The robot's head is a boxed camera on a tilting fork, and this part joins the two. Datum is the tilt axis, y aft and z up.

The fork's flat top is at z = 32, 41.8 wide and 31 deep, centred on the axis, with eight 2.2 mm holes on a 16 mm circle, the first 22.5 degrees from the x axis. The camera box is 60 wide, 39 high and 14 deep, and weighs under 50 g. Its back should stand upright at y = -35 with its centre at z = 12.5. Four M2 screws come through it at x = ±23.5, z = -1.5 and 26.5, with nuts behind.

The head tilts 45 degrees each way. The neck below doesn't tilt with it; its front edge is at y = -17.8 over x = ±16, from the axis downward. Five robots a year, used indoors.

One face lies flat on the fork and the other stands upright behind the camera, so a single fold in 1.9 mm 5052 makes the part. With under 50 g to carry, stiffness is no question.

The upright face is 70 mm wide, 5 mm more than the box on each side, and 40 mm high from the top. It can't hang much lower: with the head 45 degrees down, its bottom edge passes 1.3 mm in front of the neck. The box overhangs it by 0.9 mm.

The top runs back to y = 30 and tapers to 42 mm at the rear. It has the fork's full circle of eight 2.2 mm holes; four M2 screws with nuts are enough.

The upper camera holes end 2.4 mm from the bend, where folding could pull them out of shape. So the camera's holes are drilled after the fold.

The part in OpenSCAD (millimetres):

```openscad
// Head plate.

$fn = 96;
eps = 0.01;

T = 1.9;  // the 2 mm sheet in the shop's gauge
BEND_R = 2;
CLEAR_2 = 2.2;
HORN_CIRCLE = 16;
TOP = 227;
FORK_REACH = 32;
HEAD_W = 70;
HEAD_H = 40;
HEAD_FRONT = -35;
HEAD_BACK = 30;
HEAD_BACK_W = 42;
HEAD_TAPER = 4;
CORNER_R = 2;
CAMERA_Z = 12.5;
CAMERA_SCREWS = [for (x = [-23.5, 23.5], y = [-14, 14]) [x, y]];

top = FORK_REACH + T;

function polar(r, angle) = [r * cos(angle), r * sin(angle)];

// A horn's eight holes
function horn_points() = [for (k = [0:7]) polar(HORN_CIRCLE / 2, 22.5 + 45 * k)];

function raised(points, z) = [for (p = points) [p[0], p[1] + z]];

// The section of folded sheet, y to the right and z up.
module folded() {
    bend = [HEAD_FRONT + BEND_R + T, top - BEND_R - T];
    steps = $fn / 4;
    polygon(concat(
        [[HEAD_BACK, top]],
        [for (i = [0:steps]) bend + polar(BEND_R + T, 90 + 90 * i / steps)],
        [[HEAD_FRONT, top - HEAD_H], [HEAD_FRONT + T, top - HEAD_H]],
        [for (i = [0:steps]) bend + polar(BEND_R, 180 - 90 * i / steps)],
        [[HEAD_BACK, top - T]]
    ));
}

// Rounds the lower corner of the front at +x.
module corner_cut() {
    rotate([90, 0, 0])
        linear_extrude(4 * TOP, center = true)
            translate([HEAD_W / 2 - CORNER_R, top - HEAD_H + CORNER_R])
                difference() {
                    translate([0, -CORNER_R - eps]) square(CORNER_R + eps);
                    circle(CORNER_R);
                }
}

// Tapers the top toward the back at +x; the slanted side runs on past both edges.
module taper_cut() {
    a = [HEAD_W / 2, HEAD_TAPER];
    b = [HEAD_BACK_W / 2, HEAD_BACK];
    over = (b - a) * 0.1;
    linear_extrude(top + 1)
        polygon([a - over, [a[0] - over[0], b[1] + over[1]], b + over]);
}

// Holes through everything, along z.
module pierce(points, d) {
    for (p = points)
        translate(p) cylinder(d = d, h = 4 * TOP, center = true);
}

difference() {
    rotate([90, 0, 90])
        linear_extrude(HEAD_W, center = true)
            folded();
    for (m = [0, 1])
        mirror([m, 0, 0]) {
            corner_cut();
            taper_cut();
        }
    pierce(horn_points(), CLEAR_2);
    rotate([90, 0, 0])
        pierce(raised(CAMERA_SCREWS, CAMERA_Z), CLEAR_2);
}
```
